- Carries a drone's battery, and an equipment deck hung beneath it.
- Datum: the middle of the tray's top face; x right as seen from the front, y to the rear.
- Battery on top: 68 x 175 x 55 mm, 1.27 kg, changed by hand. Two straps, 20 mm wide and 1.5 mm thick, go round battery and tray at y = ±62.
- Four rail clamps stand on the top face at x = ±77.5, y = ±60. Each has two M3 threads, 9 mm either side of its centre along x.
- Four deck spacers below, M3, at x = ±68.5, y = ±51. The deck and its units weigh 0.26 kg.
- The fixed half of the battery plug lies on top, from x = 68 to 92 and y = -134 to -114. Its other half pulls off to the left.
- Leads pass down through the tray's level at x = 50, y = -18, at x = -60, y = -8 and at x = -50, y = 29.
- Hard landing: three times the weight. 60 a year.

Everything here mounts on a flat plane, so a 2 mm routed phenolic plate does the job. It also insulates under the battery and its plug.

The plate is 186 x 164 mm, shaped like an H. Two cross bands carry the load from the battery to the clamps. Between them the plate narrows to 80 mm, which lets the leads past. A window of 44 x 80 mm lightens the middle.

In the hard landing the battery's load is 1.27 x 9.81 x 3 = 37 N, half to each band. The deck hangs in line with the inner clamp screws, so it adds no bending between them. Over the 137 mm between these screws the battery bends a band by 0.48 N m. Beside the window the band is 42 mm wide, so the stress is 17 MPa. The 11 mm of band left beside a strap slot would see 45 MPa if it carried everything alone.

Strap slots, 25 x 4 mm, sit right at the battery's sides, so the straps pull down and can't wander. A tab at the front right runs out to y = -137 under the fixed half of the plug. Its slanting edge leaves the end of the free half overhanging, so that fingers can get round it.

The part in build123d (millimetres):

```python
"""Battery tray. Its underside lies on z = 0; the brief's datum, the top face, is at z = 2."""

from build123d import *

M3_CLEAR = 3.4
RAIL_X = 77.5
FITTING_FEET = 9
TRAY_CLAMP_Y = 60
TRAY, TRAY_T, TRAY_TAB, TRAY_WAIST = (186, 164), 2, (30, 62, -137), (40, 46)  # tab for the plug: its left edge at root and tip, and the tip; waist: half width, half length
TRAY_WINDOW = (44, 80)
BATTERY = (68, 175, 55)
STRAP_Y = 62
STRAP_W = 20
DECK_POST = (68.5, 51)
TRAY_CLAMPS = [(x, y) for x in (-RAIL_X, RAIL_X) for y in (-TRAY_CLAMP_Y, TRAY_CLAMP_Y)]
DECK_POSTS = [(x * DECK_POST[0], y * DECK_POST[1]) for x in (-1, 1) for y in (-1, 1)]
TRAY_SCREWS = [(x + s * FITTING_FEET, y) for x, y in TRAY_CLAMPS for s in (-1, 1)]

(wide, long), (root, left, front), (x, y), right = TRAY, TRAY_TAB, TRAY_WAIST, TRAY[0] / 2
with BuildPart() as tray:
    with BuildSketch() as sketch:
        Polygon((-wide / 2, -long / 2), (root, -long / 2), (left, front), (right, front), (right, -y), (x, -y), (x, y), (right, y), (right, long / 2),
                (-wide / 2, long / 2), (-wide / 2, y), (-x, y), (-x, -y), (-wide / 2, -y), align=None)
        fillet(sketch.vertices(), 6)
        RectangleRounded(*TRAY_WINDOW, 8, mode=Mode.SUBTRACT)
        with GridLocations(BATTERY[0] + 2.5, 2 * STRAP_Y, 2, 2):
            SlotOverall(STRAP_W + 5, 4, 90, mode=Mode.SUBTRACT)
        with Locations(DECK_POSTS + TRAY_SCREWS):
            Circle(M3_CLEAR / 2, mode=Mode.SUBTRACT)
    extrude(amount=TRAY_T)

result = tray.part
```
